This body joins a pneumatic needle gripper to its robot and contains the cylinder. Heights run from its foot, on the cylinder's axis.
- Robot: a Ø30 clamp, 12 wide, or a bracket with two M3 screws 24 apart on the back.
- Stroke adjuster: M18x1, threaded length 16.5, foot between 3.5 and 9.5. Its sealed collar, Ø20.9 x 4.4, rests at 22 when lowest. It is turned from below with a Ø23.3 coin and locked by an M3x5 side screw.
- Piston: Ø20.9 x 4.4, sealed for a 21 bore, underside from 35.1 to 42.1, at about 100 mm/s.
- Gland: Ø21.5 plug reaching 3.3 down from 51.1, with a 20x1 ring.
- Head: sits at 51.1; its ears, 38.2 apart, reach 3 down. M2.5x25 screws enter it from below at (±15.9, ±11.8).
- Two M5 air fittings on the front, 4.5 of full thread, 8 bar.
- 1,000 a year.

Clamp, adjuster and piston share one axis, so I turn shank and cylinder from flat aluminium bar and mill the 38 x 30 block above. Hard anodising gives the seals a wearing surface.

The lower port sits at 34, between the raised collar and the piston. The upper one is at 47.5, just under the gland's plug. Both lie 10.5 off the axis, which leaves 0.9 of wall to the bore, and slanted 0.5 mm holes lead in and throttle the air. The bore widens to 21.6 there through 20° ramps, so no ring drags over a hole's edge at assembly.

The foot is opened to Ø26 for the coin. The lock screw at 14 always meets the adjuster's thread, and a close 18.05 bore backs it opposite. Above it the shank runs plain to 30.6, which leaves room for the clamp. The head's screws are sunk into the block's underside, beside the shank.

The part in CadQuery (millimetres):

```python
"""Base."""

import math
import cadquery as cq

THICK = 30  # base, head and pad, front to back
LEAD_IN = 0.3
DRILL_POINT = 140
PITCH = {2: 0.4, 2.5: 0.45, 3: 0.5, 5: 0.8}  # ISO metric coarse
SHANK_D, SHANK_L, SHANK_CHAMFER = 30, 30.6, 1  # fits 30 mm end-of-arm clamps
BLOCK_W, BLOCK_H = 38, 20.5
BASE_H = SHANK_L + BLOCK_H
WAIST_W, WAIST_MOUTH, WAIST_ANGLE, WAIST_R = 30, 19.6, 30, 3.5
RIB_RELIEF, RIB_FOOT = 1, 3.6
PORT_X, PORT_RISE, UPPER_PORT_Z = 10.5, 13.5, 47.5
PORTS = [(PORT_X, UPPER_PORT_Z), (-PORT_X, UPPER_PORT_Z - PORT_RISE)]  # extend, retract
PORT_M, PORT_THREAD, PORT_DRILL = 5, 5.7, 6.9  # ISO 16030 M5: 4.5 of full thread above the bottoming tap's lead
PORT_MOUTH = 0.15
LOCK_MOUTH = 0.2
THROTTLE_D = 0.5  # from each port into the bore; holds the piston to about 100 mm/s, so that it meets its stops softly
THROTTLE_SLANT, THROTTLE_FROM, THROTTLE_L = 20, 3.6, 6  # drilled through the port's mouth, square to its floor
MOUNT_M, MOUNT_SPAN, MOUNT_Z, MOUNT_THREAD, MOUNT_DRILL = 3, 24, 40.85, 5.5, 6.5  # two M3 at 24 on the back, for brackets
LOCK_M = 3
LOCK_Z = 14
BORE_D, BORE_FLOOR = 21, 22
RELIEF_W = 0.9  # the bore is relieved where a throttle enters, so that no seal touches its edge
FINE_D = 18
FINE_FROM = 16.5
BACKING_D = 18.05  # backs the adjuster opposite the lock screw and keeps it upright
COIN_ROOM_D, COIN_ROOM_H = 26, 11.5  # lets in a one-euro coin
BODY_SCREW_X = 15.9
BODY_SCREW_Y = 11.8
BODY_CLEAR_D, BODY_CBORE_D, BODY_CBORE_H = 2.7, 4.8, 2.6
BODY_SCREWS = [(i * BODY_SCREW_X, j * BODY_SCREW_Y) for i, j in ((1, 1), (-1, 1), (-1, -1), (1, -1))]
RAMP, RAMP_ANGLE = 0.3, 20  # ISO 3601-2 lead-in that a seal passes, its edges rounded by tumbling
RAMP_L = RAMP / math.tan(math.radians(RAMP_ANGLE))
RELIEF_D = BORE_D + 2 * RAMP
EAR_H = 3
NECK_D = 16.4


def point_length(d, angle=DRILL_POINT):
    return d / 2 / math.tan(math.radians(angle / 2))


def facing(at, normal):
    return cq.Location(cq.Plane(at, normal=normal))


def turned(points):
    """A solid of (radius, height) points, revolved about Z."""
    return cq.Workplane("XZ").polyline(points).close().revolve(360, (0, 0, 0), (0, 1, 0))


def drilled(d, depth, angle=DRILL_POINT, mouth=0):
    """A hole down from z = 0 with its drill point; mouth is its chamfer."""
    rim = [(d / 2 + mouth, 0), (d / 2, -mouth)] if mouth else [(d / 2, 0)]
    return turned([(0, 0), *rim, (d / 2, -depth), (0, -depth - point_length(d, angle))])


def tapped(m, thread, depth, mouth=0):
    """A metric coarse thread down from z = 0, in a hole drilled to depth."""
    return drilled(m - PITCH[m], depth).union(drilled(m, thread, 180, mouth))


def cylinder_wall():
    """The base's bore from its floor to its mouth, as (radius, height), with a ramped relief at each port and the body seal's lead-in."""
    bore, relief = BORE_D / 2, RELIEF_D / 2
    (_, upper), (_, lower) = PORTS
    low, high, mouth = lower - RELIEF_W / 2, lower + RELIEF_W / 2, upper - RELIEF_W / 2
    return [(bore, BORE_FLOOR), (bore, low - RAMP_L), (relief, low), (relief, high), (bore, high + RAMP_L),
            (bore, mouth - RAMP_L), (relief, mouth), (relief, BASE_H - RAMP_L), (relief + RAMP, BASE_H)]


def throttles():
    """For each port, the point on its axis that the throttle's drill passes, and the way that it goes."""
    slant = math.radians(THROTTLE_SLANT)
    return [(cq.Vector(x, THROTTLE_FROM - THICK / 2, z), cq.Vector(-math.copysign(math.sin(slant), x), math.cos(slant), 0)) for x, z in PORTS]


def block_outline():
    """The base's block seen along the shank, as (x, y)."""
    floor = WAIST_MOUTH / 2 - (BLOCK_W - WAIST_W) / 2 * math.tan(math.radians(WAIST_ANGLE))
    quarter = [(WAIST_W / 2, floor), (BLOCK_W / 2, WAIST_MOUTH / 2), (BLOCK_W / 2, THICK / 2)]
    right = [*[(x, -y) for x, y in reversed(quarter)], *quarter]
    return [*right, *[(-x, -y) for x, y in right]]


foot = SHANK_D / 2
shank = turned([(0, 0), (foot - SHANK_CHAMFER, 0), (foot, SHANK_CHAMFER), (foot, SHANK_L), (0, SHANK_L)])
block = (
    cq.Workplane("XY", origin=(0, 0, SHANK_L))
    .polyline(block_outline()).close()
    .extrude(BLOCK_H)
    .edges("|Z").filter(lambda e: abs(e.Center().x) < WAIST_W / 2 + 1)
    .fillet(WAIST_R)
)
base = shank.union(block)

# Relief along the ribs
edge, low, high = BLOCK_W / 2, SHANK_L + RIB_FOOT, BASE_H - EAR_H
relief = (
    cq.Workplane("XZ")
    .polyline([(edge, low), (edge, high), (edge - RIB_RELIEF, high), (edge - RIB_RELIEF, low + RIB_RELIEF)]).close()
    .extrude(THICK / 2, both=True)
)
base = base.cut(relief).cut(relief.mirror("YZ"))

# Coin room, adjuster thread and cylinder bore
inside = [
    (0, 0), (COIN_ROOM_D / 2 + LEAD_IN, 0), (COIN_ROOM_D / 2, LEAD_IN), (COIN_ROOM_D / 2, COIN_ROOM_H),
    (BACKING_D / 2, COIN_ROOM_H), (BACKING_D / 2, FINE_FROM), (FINE_D / 2, FINE_FROM), (FINE_D / 2, BORE_FLOOR), *cylinder_wall(),
    (0, BASE_H)]
base = base.cut(turned(inside))

# Air ports with their throttles, mounting holes, lock screw and body screws
port = tapped(PORT_M, PORT_THREAD, PORT_DRILL, PORT_MOUTH).val()
for x, z in PORTS:
    base = base.cut(port.moved(facing((x, -THICK / 2, z), (0, -1, 0))))
throttle = drilled(THROTTLE_D, THROTTLE_L).val()
for at, way in throttles():
    base = base.cut(throttle.moved(facing(at, way * -1)))
mount = tapped(MOUNT_M, MOUNT_THREAD, MOUNT_DRILL, PORT_MOUTH).val()
for i in (1, -1):
    base = base.cut(mount.moved(facing((i * MOUNT_SPAN / 2, THICK / 2, MOUNT_Z), (0, 1, 0))))
lock = drilled(LOCK_M, foot - NECK_D / 2, 180, LOCK_MOUTH).val()
base = base.cut(lock.moved(facing((foot, 0, LOCK_Z), (1, 0, 0))))
screws = cq.Workplane("XY", origin=(0, 0, SHANK_L)).pushPoints(BODY_SCREWS)
base = base.cut(screws.circle(BODY_CBORE_D / 2).extrude(BODY_CBORE_H))
screws = cq.Workplane("XY", origin=(0, 0, SHANK_L)).pushPoints(BODY_SCREWS)
base = base.cut(screws.circle(BODY_CLEAR_D / 2).extrude(BLOCK_H))

result = base
```
